Top plate of a robot's column, carrying the turning head. Datum: the pan axis and the plate's top face; y rearward; mm.

- Below: two pillars, M5 threads at (±75, ±10).
- Bearing housing: 52 mm body hangs through, three M4 at radius 32, at 90°, 209° and 331° from +x.
- Pan servo: 20 × 40.4 body passes through at (0, 70.3); M4 at (±5, 45.55) and (±5, 95.05).
- Four M4 standoffs at (±50, ±42).
- A camera lead, with a 15 mm plug, passes at (0, −60).
- Chest cover: M4 along y at (±30, −99, −19). Back cover: M4 along y at (±65, 131, −30).
- Side covers leave ±175.
- Worst load: 83 N on the head, fore and aft, 212 above the plate.
- 150 a year, indoors.

Once the covers are on, no one can reach a nut under this plate. So the thickness follows the threads: 4 mm steel gives M4 nearly six turns, in the plate and in its tabs alike.

Four tabs, 20 mm wide, are bent down to meet the cover screws 19 and 30 mm below the top. Their outer faces lie at y = −99 and 131, so they also locate both covers. Bending them from the plate saves four brackets.

The outline narrows from 240 mm across at the pillars to the tabs at each end. The housing has a 52.3 mm hole, the servo a 22 × 42 mm window, and the camera lead a 20 mm hole with room for a grommet.

Pulled fore and aft, the head puts 83 N × 212 mm = 17.6 N m on screws only 20 mm apart: 440 N each, light for M5.

It is laser cut, bent, tapped and zinc plated.

The part in OpenSCAD (millimetres):

```openscad
// Neck plate.

$fn = 96;

CLEAR_5 = 5.5;  // clearance hole
SIDES = [1, -1];
WALL = 3;  // formed ABS covers, on average
RECESS_Y = -102;
BACK_TOP_FIX = [65, 131, 1095];
CHEST_TOP_FIX = [30, RECESS_Y + WALL, 1106];
WELL_POSTS = [for (sx = SIDES, sy = SIDES) [sx * 50, sy * 42]];
HEAVY_SHEET = 4;
PILLAR_X = 75;
SLOT_PITCH = 20;
NECK_PLATE_TOP = 1125;
TAB_W = 20;
TAB_HOLE = 4;
CAMERA_WAY = [0, -60];
CAMERA_WAY_D = 20;
HOUSING_D = 52;
HOUSING_SCREW_R = 32;
MODULE = 1;
GEAR_TEETH = 80;
PINION_TEETH = 40;
MESH_PLAY = 0.2;  // added to the gears' centres: servo and housing sit in clearance holes, and the acetal grows when warm
PINION_Y = MODULE * (GEAR_TEETH + PINION_TEETH) / 2 + MESH_PLAY;
SERVO_HOLES = [49.5, 10];
SERVO_MID = -10.1;
SERVO_WINDOW = [42, 22];
PAN_STOP_TURN = 61;
REACH = 120;
CORNER_R = 20;

// Four points about a middle.
function grid(pitch, at = [0, 0]) =
    [for (sx = SIDES, sy = SIDES) [at[0] + sx * pitch[0] / 2, at[1] + sy * pitch[1] / 2]];

function corners(x, y) = grid([2 * x, 2 * y]);

function arc(centre, r, from, to, steps = 24) =
    [for (i = [0:steps]) let (a = from + (to - from) * i / steps) centre + r * [cos(a), sin(a)]];

// Where a point of the pan servo lies, seen from above.
function servo_plan(p) = [p[1], PINION_Y - p[0]];

// Where the plate ends short of a fixing's tabs: half its width there, and y.
function edge(fix) =
    [fix[0] + TAB_W / 2 + 2, sign(fix[1]) * (abs(fix[1]) - 2 * HEAVY_SHEET - 1)];

PILLAR_ENDS = corners(PILLAR_X, SLOT_PITCH / 2);
HOUSING_SCREW_AT = [for (turn = [90, 270 - PAN_STOP_TURN, 270 + PAN_STOP_TURN])
    HOUSING_SCREW_R * [cos(turn), sin(turn)]];
SERVO_EAR_HOLES = [for (p = grid(SERVO_HOLES, [SERVO_MID, 0])) servo_plan(p)];
tapped = concat(HOUSING_SCREW_AT, WELL_POSTS, SERVO_EAR_HOLES);

// Round holes of one diameter.
module pierce(diameter, points) {
    for (p = points)
        translate(p) circle(d = diameter);
}

module rounded_rectangle(size, r) {
    offset(r = r) square(size - 2 * [r, r], center = true);
}

// The plate's outline, rounded only at its widest corners.
module outline() {
    front = edge(CHEST_TOP_FIX);
    back = edge(BACK_TOP_FIX);
    hull() {
        offset(r = CORNER_R) offset(delta = -CORNER_R)
            polygon([
                front, [REACH, -45], [REACH, 45], back,
                [-back[0], back[1]], [-REACH, 45], [-REACH, -45], [-front[0], front[1]]
            ]);
        polygon([front, back, [-back[0], back[1]], [-front[0], front[1]]]);
    }
}

// A leg bent square from the sheet; the outer faces of both would meet at the origin.
module flange(width, height, t) {
    bend = [-2 * t, 2 * t];
    linear_extrude(width, center = true)
        polygon(concat(
            [[-2 * t - 1.5, 0]],
            arc(bend, 2 * t, -90, 0),
            [[0, height], [-t, height]],
            arc(bend, t, 0, -90),
            [[-2 * t - 1.5, t]]
        ));
}

// The left and the right tab of a fixing, each with its screw hole.
module tabs(fix) {
    drop = NECK_PLATE_TOP - fix[2];
    for (side = SIDES)
        translate([side * fix[0], fix[1], 0])
            difference() {
                rotate([-90, 0, sign(fix[1]) * 90])
                    flange(TAB_W, drop + 9, HEAVY_SHEET);
                translate([0, 0, -drop])
                    rotate([90, 0, 0])
                        cylinder(d = TAB_HOLE, h = 80, center = true);
            }
}

// A plate across the trunk, z = 0 on its top, with a tab for each screw of the covers.
union() {
    translate([0, 0, -HEAVY_SHEET])
        linear_extrude(HEAVY_SHEET)
            difference() {
                outline();
                translate(servo_plan([SERVO_MID, 0]))
                    rounded_rectangle([SERVO_WINDOW[1], SERVO_WINDOW[0]], 1);
                pierce(HOUSING_D + 0.3, [[0, 0]]);
                pierce(CAMERA_WAY_D, [CAMERA_WAY]);
                pierce(CLEAR_5, PILLAR_ENDS);
                pierce(4, tapped);
            }
    tabs(CHEST_TOP_FIX);
    tabs(BACK_TOP_FIX);
}
```
